A union nut holds the bent neck of a robot's welding torch. It pulls the neck's foot into a cone in the torch holder, and that cone carries 350 A, so it must stay tight while warm.

Datum: the holder's mouth, z toward the neck.
- Holder: brass, male thread M26×1 from z = −12 to 0
- Foot: brass, flange of 24.4 mm from z = 0.5 to 4.5 with a 0.3 mm chamfer on its front edge, then a 20 mm socket up to z = 16. The nut pushes on the flange's front face.
- A rubber boot covers the joint and leaves a diameter of 32 mm from z = −4 to 11.

The neck is changed on site with an open spanner, after the boot is rolled back. The nut goes over the foot before the neck is soldered in. 300 a year.

Warmth is the first concern: holder and foot are brass, so a brass nut expands with them and keeps its pull. C360 also turns cleanly, threads included.

The M26×1 thread is 12 mm long and covers 11 mm of the holder's thread when tight. In front of it a 25 mm bore clears the flange. The shoulder at z = 4.5 then narrows to 20.4 mm, which slides over the 20 mm socket. Inside the flange's chamfer it bears on a ring 1.7 mm wide, or about 118 mm².

The outside is 31 mm, just inside the boot's 32 mm, and leaves 2.5 mm of wall over the thread. A hexagon would lose metal all round, so I mill only two flats, 27 mm apart and 7 mm long. They lie at the front end, mostly over the solid shoulder, where the spanner can't squeeze the thread.

CAD program (build123d, mm):

```python
"""Neck nut."""

from math import hypot
from build123d import *

LEAD = 0.5  # lead-in chamfer
FINE = 1  # the thread's pitch


def chamfered(points):
    """The corners of an outline; a third number is the chamfer of that corner."""
    out = []
    for before, p, after in zip([points[-1], *points], points, [*points[1:], points[0]]):
        for q in (before, after) if len(p) > 2 else ():
            f = p[2] / hypot(q[0] - p[0], q[1] - p[1])
            out.append((p[0] + f * (q[0] - p[0]), p[1] + f * (q[1] - p[1])))
        out += [p] if len(p) == 2 else []
    return out


def turn(profile, frame=Location(), mode=Mode.ADD):
    """Revolves a profile of (radius, height) about the frame's z axis."""
    section = frame * (Plane.XZ * Face(Wire.make_polygon(chamfered(profile))))
    revolve(section, Axis(frame.position, Plane(frame).z_dir), mode=mode)


def block(x, y, z, mode=Mode.ADD, r=0, along=Axis.Z):
    """A box between limits; r rounds its edges along one axis."""
    box = Solid.make_box(*(abs(b - a) for a, b in (x, y, z)), Plane((min(x), min(y), min(z))))
    add(box.fillet(r, box.edges().filter_by(along)) if r else box, mode=mode)


FOOT_FLANGE = (24.4, 0.5, 4.5)
FOOT_SOCKET = (20, 2, 16)
NUT_THREAD = 26
NUT_D = 31
NUT_FLATS = 27
NUT_Z = (-11, 10)
HOLDER_THREAD = 12

(low, top), seat, r, inner = NUT_Z, FOOT_FLANGE[2], NUT_THREAD / 2, (NUT_THREAD - FINE) / 2
with BuildPart() as p:
    turn([(r, low), (NUT_D / 2, low, LEAD), (NUT_D / 2, top, LEAD), (FOOT_SOCKET[0] / 2 + 0.2, top), (FOOT_SOCKET[0] / 2 + 0.2, seat), (inner, seat), (inner, low + HOLDER_THREAD), (r, low + HOLDER_THREAD)])
    for way in (-1, 1):  # flats for the spanner
        block((-NUT_D, NUT_D), (way * NUT_FLATS / 2, way * NUT_D), (seat - 1.5, top), Mode.SUBTRACT)

result = p.part
```
